Infrared light leaves a rover's camera along +x and must turn square into a spectrometer along +y. This block holds the mirror that does it, and ties two bench plates together at one corner. Datum: the point where the beam turns; z up.

- The plates' faces lie at z = -18 and z = 13. The block keeps them apart and in line with each other, because the camera hangs from the upper one over a sensor on the lower. Both are fastened with M1.6 screws and located by 2 mm pins that stand out 3 mm. Of the upper plate's two, the one at x = 0.5, y = 4.8 is a diamond pin, which forgives a small error in their distance. Three posts join the plates at the other corners, the farthest 152 mm away, with M2 screws in 2.2 mm holes, countersunk in the lower plate.
- The mirror is 11 x 11 x 1 mm, with its reflecting face on the datum.
- A lamp, 3 mm in diameter and 6 mm long, shines into the spectrometer from above for calibration.
- Room: camera at x = -9.2, plate edges at x = 8 and y = -9, spectrometer at y = 12.5. From z = -16 to -14.5 the camera's filter wheel, 34 mm across, turns about x = -17.5, y = 13.
- No stray reflections.
- Two a year.

The mirror needs a 45° face and the plates need a post, so one column does both. I mill it from 6061 aluminium, 31 mm tall, and paint it black. One piece also keeps both plates' pin holes true to each other, which a bracket on a separate post would not.

The column is cut off along a 45° face that lies 1 mm behind the datum, the mirror's thickness, so that the reflecting surface falls on the beam. Light has free way in front of it. The cut runs down to the foot, where it clears the filter wheel by 5.5 mm.

At the top the column widens to a full 14 x 14 mm roof, 5 mm thick. It has room for two screws and two pins, which fix the block's angle on the upper plate as well as its place. The threads are only 3.6 mm deep, so that they stay inside the roof where it overhangs. A 3.1 mm hole in the overhang takes the lamp, in front of the mirror. The foot has one screw and one pin, about which the block alone could turn; the three posts hold the angle between the plates. Their countersunk screws centre them on the lower plate, and the screws above have 0.1 mm of play; at the farthest post that moves the camera, some 19 mm from the pin, by about 0.01 mm.

CAD program (build123d, mm):

```python
"""Fold block. About the fold mirror's centre. It is doweled to both benches, and so keeps the camera over its detector.
The lamp in its roof lights the spectrometer's slit for calibration, and nothing outside."""

import math
from build123d import *

PITCH = {1.6: 0.35, 2: 0.4, 5: 0.8}
BOND = 0.05  # the play in a bonded seat
THREAD_DEPTH = 4.2  # of a blind M1.6
DOWEL = (2, 5)
DOWEL_HOLE = 3.8
BENCH_LOW = -18
BENCH_HIGH = 13
FOLD_SIDE = 14
FOLD_ROOF = 5
FOLD_MIRROR = (11, 11, 1)
FOLD_SCREWS, FOLD_DOWELS, FOLD_THREAD = [(-4, -4.5), (4.5, 4)], [(4.5, -4.5), (0.5, 4.8)], 3.6
FOLD_FOOT_SCREW, FOLD_FOOT_DOWEL, LAMP_AT, LAMP = (4.8, -0.5), (0.5, -4.8), (-3, 3), (3, 6)
BELOW = (Align.CENTER, Align.CENTER, Align.MAX)


def facing(origin, normal):
    """A place on a face that looks along normal."""
    return Location(Plane(origin, z_dir=normal))


def drilled(diameter, depth):
    """A hole into the face at each current place."""
    Cylinder(diameter / 2, depth, align=BELOW, mode=Mode.SUBTRACT)


def tapped(size, depth):
    """A blind thread, with the tap drill three pitches deeper."""
    drilled(size, depth)
    drilled(size - PITCH[size], depth + 3 * PITCH[size])


half, back = FOLD_SIDE / 2, FOLD_MIRROR[2] * math.sqrt(2)
with BuildPart() as block:
    with Locations((0, 0, BENCH_HIGH)):
        Box(FOLD_SIDE, FOLD_SIDE, FOLD_ROOF, align=BELOW)
    with BuildSketch(Plane.XY.offset(BENCH_LOW)):
        Polygon((back - half + 1, -half), (half, -half), (half, half - back - 1), (half - 1, half - back - 1), (back - half + 1, 1 - half), align=None)
    extrude(amount=BENCH_HIGH - BENCH_LOW)
    with Locations(*[(x, y, BENCH_HIGH) for x, y in FOLD_SCREWS]):
        tapped(1.6, FOLD_THREAD)
    with Locations(facing((*FOLD_FOOT_SCREW, BENCH_LOW), (0, 0, -1))):
        tapped(1.6, THREAD_DEPTH)
    with Locations(*[(x, y, BENCH_HIGH) for x, y in FOLD_DOWELS], facing((*FOLD_FOOT_DOWEL, BENCH_LOW), (0, 0, -1))):
        drilled(DOWEL[0], DOWEL_HOLE)
    with Locations(LAMP_AT):
        Hole(LAMP[0] / 2 + BOND)

result = block.part
```
